A step ladder needs a level top, 2,030 mm above the floor, that ties its two front rails together and serves as a rest of at least 300 x 100 mm for tools and knees. The rails are channels 68 mm deep with 22 mm flanges turned inward; they lean 15°, are 343 mm wide over their outer faces at the top, and can be cut to suit the underside. Measured from the rails' rear face, the folded rear frame, 357 mm wide at its head, reaches 33 mm back and must be covered, and at that face it swings up to 35 mm below the top. A hand may press on any edge with 500 N; 20,000 a year are needed.

The rest, the cover over the rear frame and the grip on the rails can all share one constant section, so this is a 6061-T6 extrusion, sawn square to 362 mm and drilled in a jig.

The plate is 126 mm deep and reaches 48 mm behind the rails. A hand on that edge gives 500 N x 46.5 mm = 23 N m. If about 150 mm of the root shares it, a 3 mm root sees 103 MPa; an even 1.7 mm plate would see about 320 MPa and stay bent. The plate therefore tapers from 3 mm at the rear skirt to 1.7 mm at the edges.

Two 2 mm skirts, sloped at 15°, embrace the rails with 0.25 mm of clearance each. The rear one hangs 32 mm down, just clear of the rear frame. Four 5 mm holes take blind rivets into the flanges. Low ribs keep tools from sliding.

CAD program (FreeCAD, mm):

```python
"""Top cap: x runs forward from the rails' rear face at the top, y up from the top, z across the ladder from its middle."""

import FreeCAD as App
import Part
from FreeCAD import Vector
from math import cos, dist, radians, sin, tan

HEIGHT = 2030
HALF_WIDTH = 256  # over the front rails, at the floor
LEAN = 15
FLARE = 2.3
EDGE_R = 0.4  # least corner of an extrusion die
SEAT_GAP = 0.25  # between a skirt and the rail flange, until the rivets draw it shut
RAIL_DEPTH = 68
RIVET_LINE = 13  # from the outside of a web to the rivets in its flange
RIB_PITCH, RIB_WIDTH, RIB_HEIGHT = 6, 2, 0.8
CAP_LENGTH, CAP_BACK, CAP_DEPTH = 362, 48, 126  # CAP_BACK overhangs the rear face of the front rails
CAP_EDGE_T, CAP_ROOT_T, CAP_SKIRT_T = 1.7, 3, 2  # the plate thickens toward the root of its overhang
CAP_REAR_SKIRT, CAP_FRONT_SKIRT = 32, 24
CAP_REAR_RIVET = 21  # below the top
CAP_FRONT_RIVET = 15
BLIND_HOLE = 5
HOLE_DEPTH = 9  # deeper than any riveted stack
SLOPE, SLANT, TAPER = tan(radians(LEAN)), 1 / cos(radians(LEAN)), tan(radians(FLARE))


def along(lean, x, height):
    """How far up a leaning frame a point lies, x in front of the frame's back and at a height over the floor."""
    return (height + x * sin(radians(lean))) / cos(radians(lean))


def ribs(x0, x1):
    """Grip ribs on a level face from x0 to x1."""
    count = int((x1 - x0) // RIB_PITCH)
    middles = [(x0 + x1) / 2 + (k - (count - 1) / 2) * RIB_PITCH for k in range(count)]
    return [c for x in middles for c in ((x - RIB_WIDTH / 2, 0), (x, RIB_HEIGHT), (x + RIB_WIDTH / 2, 0))]


def raked(corners):
    """Leans skirts as the rails lean, under a plate that stays level."""
    return [(x - y * SLOPE, y) for x, y in corners]


def skirt(x, y, way, drop):
    outer = x + way * CAP_SKIRT_T * SLANT
    return raked([(outer, y), (outer, -drop), (x, -drop), (x, y)])


x0, x1 = -CAP_BACK, CAP_DEPTH - CAP_BACK
grip = ribs(x0, x1)
front = skirt((RAIL_DEPTH + SEAT_GAP) * SLANT, -CAP_EDGE_T, 1, CAP_FRONT_SKIRT)
rear = skirt(-SEAT_GAP * SLANT, -CAP_ROOT_T, -1, CAP_REAR_SKIRT)
section = [(x0, -CAP_EDGE_T), (x0, 0), *grip, (x1, 0), (x1, -CAP_EDGE_T), *front, *rear[::-1]]

# the feet of the ribs and the corners of the seat on the rails stay sharp
sharp = [c for c in grip if c[1] == 0] + [front[-1], rear[-1]]

outline = Part.makePolygon([Vector(x, y, -CAP_LENGTH / 2) for x, y in section + section[:1]])
result = Part.Face(outline).extrude(Vector(0, 0, CAP_LENGTH))

# only the edges that run the length of the cap have their middle at z = 0
lengthwise = [e for e in result.Edges if abs(e.CenterOfMass.z) < 0.001]
rounded = [
    e for e in lengthwise
    if all(dist((e.CenterOfMass.x, e.CenterOfMass.y), c) > 0.001 for c in sharp)
]
result = result.makeFillet(EDGE_R, rounded)

# rivet holes, square to the skirts
out = SEAT_GAP + CAP_SKIRT_T
holes = []
for x, drop, way in ((-out, CAP_REAR_RIVET, -1), (RAIL_DEPTH + out, CAP_FRONT_RIVET, 1)):
    y = HALF_WIDTH - along(-LEAN, x, HEIGHT - drop) * TAPER - RIVET_LINE
    inward = Vector(-way * cos(radians(LEAN)), -way * sin(radians(LEAN)), 0)
    for z in (-y, y):
        seat = Vector(x * SLANT + drop * SLOPE, -drop, z)
        holes.append(Part.makeCylinder(BLIND_HOLE / 2, HOLE_DEPTH, seat, inward))
result = result.cut(holes)

Part.show(result)
```
